Carrier for one server drive, 120,000 a year, flame class V0, up to 60 °C. Datum: x from mid-width, y back from the lever's face, z from its mid-height.

- 3.5 inch drive, 101.6 x 147 x 26.1: rear y 172.5, underside z -12.8. Grommets for 6 mm holes in 2 mm walls: x ±52.8, y 42.4 and 144, z -6.45.
- 2.5 inch drive: M3 from below, x 15.9 ±30.86, y 81.9 and 158.5.
- Bay: walls x ±60; guide slots 3 deep, z -15.1 to -12.6; stops y 179.5, |x| 50 to 60.
- Lever: 3 mm pin, x -43.5, y 9.5, z ±13, 25 N; eyes beyond z ±11; stop at 42°. Spring round the pin, z -10.7 to -2.2.
- Lock bolt, 5 x 2.6: axis x 41.5, z 0; y 14.2 to 16.4; quarter turn.
- Latch: 1 mm wire, hairpin anchored at x 53.1, y 79.5 to 81.9, down to z -5.1; from its top the wire runs forward, past the front wall to the lever, at z 4.4 when latched. Free of the lever, it drops 2.15 at y 44.5, onto a rest with its top at z 1.75.
- Foam pad, 7 square: x 50.5, z -7.5, back at y 22.
- Light pipe: x -53.8, underside z -1.25, pegs y 27.5 and 165.

So many small seats in one piece call for injection moulding, in PC-ABS V0. The mould opens upward, and a slide on each side forms the grommet holes.

The floor is 2 mm thick and 119.2 wide, which leaves 0.4 mm at each side and 0.5 mm of height in the guides. Its last 6 mm taper to 0.8 mm to find the slots. Nine windows of 22 x 38 mm save material and let air reach the drive.

The side walls carry the grommets. The front wall, 2.8 mm thick, backs the foam pad.

The hinge post is 7 mm across. Two 3 mm webs and a gusset join it to the front wall, and the webs stop above the spring. Half of the 25 N acts about 10.6 mm below them: 133 N mm on a section of some 30 mm³, under 5 MPa.

Two ribs form a pocket for the lock bolt, with 0.3 mm to spare front and back. Bosses take the pipe's pegs, and a slotted block takes the latch wire's hairpin.

The part in FreeCAD (millimetres):

```python
"""Tray. Carrier of one drive, with the hinge post and the latch wire's seat"""

import FreeCAD as App
import Part
from FreeCAD import Vector
from math import cos, radians, sin, sqrt, tan

T = 1
FACE = 5
HANDLE_W = 115
HANDLE_D = 6.5
LOCK_X = 41.5
LAMP_X = -53.8
WALL = 2
PIVOT = (-43.5, 9.5)
PIN_D = 3
OPEN = 42
NOSE, NOSE_T, NOSE_TOP, LEAN = 22, 2.8, 10.7, 2  # tray's front wall
SHUT_X, SHUT = -52.2, 4  # step at that wall's left end, and its lean, on which the mould shuts
TRAY_FLOOR, TRAY_HALF, TRAY_SIDE, TRAY_TOP = -15, 59.6, 52.8, -1.25
TAIL_L, TAIL_BEVEL = 6, 0.6  # the floor's pointed tail
LATCH_X, LATCH_Z, LATCH_Y, LATCH_TAIL, LATCH_D, LATCH_R = 53.1, 4.4, 9.5, 79.5, 1, 1.2  # latch wire
LATCH_LEG = 9
LATCH_DROP = 2.15
BOLT_W, BOLT_Y, BOLT_END, BOLT_LEAD = 2.6, 14.2, 16.4, 0.6  # the lock's T-shaped bolt, and the lead-in on it and on the tray's ribs
COIL_D, COIL_PITCH, COIL_TURNS, COIL_Z = 1.1, 1.15, 6, -10.1  # handle spring
LEGS = 20, -8  # way of its legs, to the tray and to the handle
PIPE_PEGS = (27.5, 165)
DRIVE_Z = -12.8
DRIVE_END = 172.5
DRIVE_HOLES, HOLE_Z = (DRIVE_END - 28.5 - 101.6, DRIVE_END - 28.5), DRIVE_Z + 6.35
SATA_X = 20.7
SATA_GAP = 8
SMALL_HOLES = [(SATA_X - 4.8 + x, DRIVE_END - y) for x in (-30.86, 30.86) for y in (14, 90.6)]
BACKPLANE = FACE + DRIVE_END + SATA_GAP
TRAY_END = BACKPLANE - T - FACE


def prism(points, way):
    """The outline through the points, extruded along the way."""
    return Part.Face(Part.makePolygon(points + points[:1])).extrude(way)


def frustum(near, far):
    """The solid between two level outlines, with flat sides and conical corners."""
    faces = [Part.Face(near), Part.Face(far)]
    for a, b in zip(near.Edges, far.Edges):
        a1, a2 = [a.valueAt(t) for t in a.ParameterRange]
        b1, b2 = [b.valueAt(t) for t in b.ParameterRange]
        if isinstance(a.Curve, Part.Circle):
            faces.append(Part.makeLine(a1, b1).revolve(a.Curve.Center, Vector(0, 0, 1), 90))
        else:
            faces.append(Part.Face(Part.makePolygon([a1, a2, b2, b1, a1])))
    return Part.makeSolid(Part.makeShell(faces))


def rectangle(place, w, h, r=0):
    """Outline of w x h about its place, its corners rounded to r."""
    x, y = w / 2 - r, h / 2 - r
    corners = [place + Vector(*c) for c in ((x, y, 0), (-x, y, 0), (-x, -y, 0), (x, -y, 0))]
    if not r:
        return Part.makePolygon(corners + corners[:1])
    arcs = [Part.makeCircle(r, c, Vector(0, 0, 1), 90 * k, 90 * k + 90) for k, c in enumerate(corners)]
    edges = []
    for k in range(4):
        edges += [Part.makeLine(arcs[k - 1].Vertexes[-1].Point, arcs[k].Vertexes[0].Point), arcs[k]]
    return Part.Wire(edges)


def post(place, d, height, taper=0.5):
    """A round boss or cored hole, d across at its place."""
    inset = abs(height) * tan(radians(taper))
    return Part.makeCone(d / 2, d / 2 - inset, abs(height), place, Vector(0, 0, height))


def rib(place, w, h, height, taper=0.5, r=0):
    """A rib or pocket, w x h at its place."""
    outline = rectangle(place, w, h, r)
    way = Vector(0, 0, height)
    if not taper:
        return Part.Face(outline).extrude(way)
    inset = abs(height) * tan(radians(taper))
    return frustum(outline, rectangle(place + way, w - 2 * inset, h - 2 * inset, r and r - inset))


def jaw(inset, z):
    """Outline of the right one of the lock's ribs at height z, drawn in by the inset."""
    left, right = BOLT_W / 2 + 0.25 + inset, 4.5 - inset
    front, back = 12.2 + inset, NOSE + 0.6 - inset
    pocket = 2.8 + inset
    pocket_front, pocket_back = BOLT_Y - 0.3 - inset, BOLT_END + 0.3 + inset
    lead = BOLT_LEAD - (2 - sqrt(2)) * inset
    points = [(right, front), (right, back), (left, back), (left, pocket_back), (pocket, pocket_back),
              (pocket, pocket_front), (left, pocket_front), (left, front + lead), (left + lead, front)]
    return Part.makePolygon([Vector(LOCK_X + x, y, z) for x, y in points + points[:1]])


top, lean = TRAY_FLOOR + WALL, (NOSE_TOP - TRAY_FLOOR - WALL) * tan(radians(LEAN))
end = TRAY_END
px, py = PIVOT
rise = COIL_PITCH * (COIL_TURNS + (LEGS[1] - LEGS[0] + 180) / 360)
web = COIL_Z + rise + COIL_D - NOSE_TOP  # down to the spring
heel = py + (HANDLE_W / 2 + px) * sin(radians(OPEN)) - (py - HANDLE_D) * cos(radians(OPEN))
across = Vector(2 * TRAY_HALF, 0, 0)

# front wall
tray = prism(
    [Vector(-TRAY_HALF, y, z) for y, z in (
        (NOSE, top), (NOSE + NOSE_T, top), (NOSE + NOSE_T - lean, NOSE_TOP), (NOSE - lean, NOSE_TOP))],
    across,
)
# its ends: low for the light pipe, slotted for the latch wire
tray = tray.common(prism(
    [Vector(x, NOSE - 2, z) for x, z in (
        (-56.6, top), (56.5, top), (56, NOSE_TOP), (LATCH_X + 1.2, NOSE_TOP), (LATCH_X + 0.65, TRAY_TOP),
        (LATCH_X - 0.65, TRAY_TOP), (LATCH_X - 1.2, NOSE_TOP),
        (SHUT_X + (NOSE_TOP - TRAY_TOP) * tan(radians(SHUT)), NOSE_TOP),
        (SHUT_X, TRAY_TOP), (-56.4, TRAY_TOP))],
    Vector(0, 6, 0),
))

half = [(TRAY_HALF, NOSE), (TRAY_HALF, end - 5), (TRAY_HALF - 1.5, end), (51, end), (48, DRIVE_END - 4)]
floor = prism(
    [Vector(x, y, top) for x, y in half + [(-x, y) for x, y in reversed(half)]],
    Vector(0, 0, -WALL),
)
openings = [rib(Vector(x, y, top), 22, 38, -WALL, 0, 4) for x in (-33, 2, 30) for y in (51, 96, 141)]
tray = tray.fuse(floor.cut(openings))

# lead-in to the guides
for bevel in (
    [(end - TAIL_L, TRAY_FLOOR), (end, TRAY_FLOOR), (end, TRAY_FLOOR + TAIL_BEVEL)],
    [(end - TAIL_L, top), (end, top - TAIL_BEVEL), (end, top)],
):
    tray = tray.cut(prism([Vector(-TRAY_HALF, y, z) for y, z in bevel], across))
for x, y in SMALL_HOLES:
    place = Vector(x, y, TRAY_FLOOR)
    tray = tray.cut(Part.makeCylinder(3.2 / 2, WALL, place))
    tray = tray.cut(Part.makeCone(5.8 / 2, 0, 5.8 / 2, place))

for k in -1, 1:
    tray = tray.fuse(
        rib(Vector(k * TRAY_SIDE, (NOSE + 1 + DRIVE_END) / 2, top), WALL + 0.1, DRIVE_END - NOSE - 1, TRAY_TOP - top)
    )
tray = tray.removeSplitter()


def inside(e):
    """Whether the edge is a foot of the walls, or an upright corner between them."""
    c = e.CenterOfMass
    if abs(c.x) > TRAY_SIDE + WALL or not NOSE + 2 < c.y < DRIVE_END - 1:
        return False
    foot = abs(c.z - top) < 0.01 and e.Length > 100
    corner = abs(c.z - (top + TRAY_TOP) / 2) < 1 and c.y < NOSE + 3 and e.Length > 10
    return foot or corner


tray = tray.makeFillet(WALL / 2, [e for e in tray.Edges if inside(e)])  # the walls' feet and corners
front = [e for e in tray.Edges if e.CenterOfMass.y < NOSE + 0.01 and e.CenterOfMass.z < TRAY_FLOOR + 0.01]
tray = tray.makeFillet(0.9 * WALL, front)

# for the grommets
for y in DRIVE_HOLES:
    tray = tray.cut(Part.makeCylinder(3, 2 * TRAY_HALF, Vector(-TRAY_HALF, y, HOLE_Z), Vector(1, 0, 0)))
for y in PIPE_PEGS:
    tray = tray.fuse(post(Vector(LAMP_X, y, top), 4.6, TRAY_TOP - top))
    tray = tray.cut(post(Vector(LAMP_X, y, TRAY_TOP), 2, -10))

tail = LATCH_X, LATCH_TAIL + LATCH_R  # the latch wire's hairpin springs into this slot
tray = tray.fuse(rib(Vector(*tail, top), 3.3, 6.4, LATCH_Z - LATCH_R - top, r=1))
tray = tray.cut(rib(Vector(*tail, LATCH_Z), LATCH_D, 2 * LATCH_R + LATCH_D - 0.08, -LATCH_LEG - LATCH_D / 2 - 0.1, 0))
# rest that aims the wire
tray = tray.fuse(
    rib(Vector(TRAY_SIDE, (LATCH_Y + LATCH_TAIL) / 2, TRAY_TOP), 1.8, 2, LATCH_Z - LATCH_DROP - LATCH_D / 2 - TRAY_TOP)
)
# stop of the open handle
tray = tray.fuse(rib(Vector(-54.3, (heel + NOSE + 1) / 2, TRAY_TOP), 4, NOSE + 1 - heel, -9.3))

# hinge post, which carries the spring, on two webs and a gusset
tray = tray.fuse(post(Vector(px, py, NOSE_TOP), 7, -2 * NOSE_TOP))
for angle in 90, 33:
    length = (NOSE + 0.4 - py) / sin(radians(angle))
    brace = rib(Vector(length / 2 + 1, 0, NOSE_TOP), length - 2, 3, web)
    brace.rotate(Vector(0, 0, 0), Vector(0, 0, 1), angle)
    brace.translate(Vector(px, py, 0))
    tray = tray.fuse(brace)
tray = tray.fuse(prism(
    [Vector(x, y, NOSE_TOP) for x, y in ((px - 3, py), (px + 2, py - 2), (px + 35, NOSE), (-50.8, NOSE))],
    Vector(0, 0, -WALL),
))
tray = tray.cut(
    Part.makeCylinder((PIN_D - 0.02) / 2, 2 * NOSE_TOP, Vector(px, py, NOSE_TOP), Vector(0, 0, -1))
)

# the lock's bolt passes between these ribs, or lies across their pocket
depth = 5 + NOSE_TOP
right_jaw = frustum(jaw(0, NOSE_TOP), jaw(depth * tan(radians(0.5)), NOSE_TOP - depth))
tray = tray.fuse(right_jaw).fuse(right_jaw.mirror(Vector(LOCK_X, 0, 0), Vector(1, 0, 0)))
tray = tray.removeSplitter()
roots = App.BoundBox(LOCK_X - 5, NOSE - 1, 0, LOCK_X + 5, NOSE, 6)
tray = tray.makeFillet(WALL / 4, [e for e in tray.Edges if roots.isInside(e.CenterOfMass)])

result = tray
Part.show(result)
```
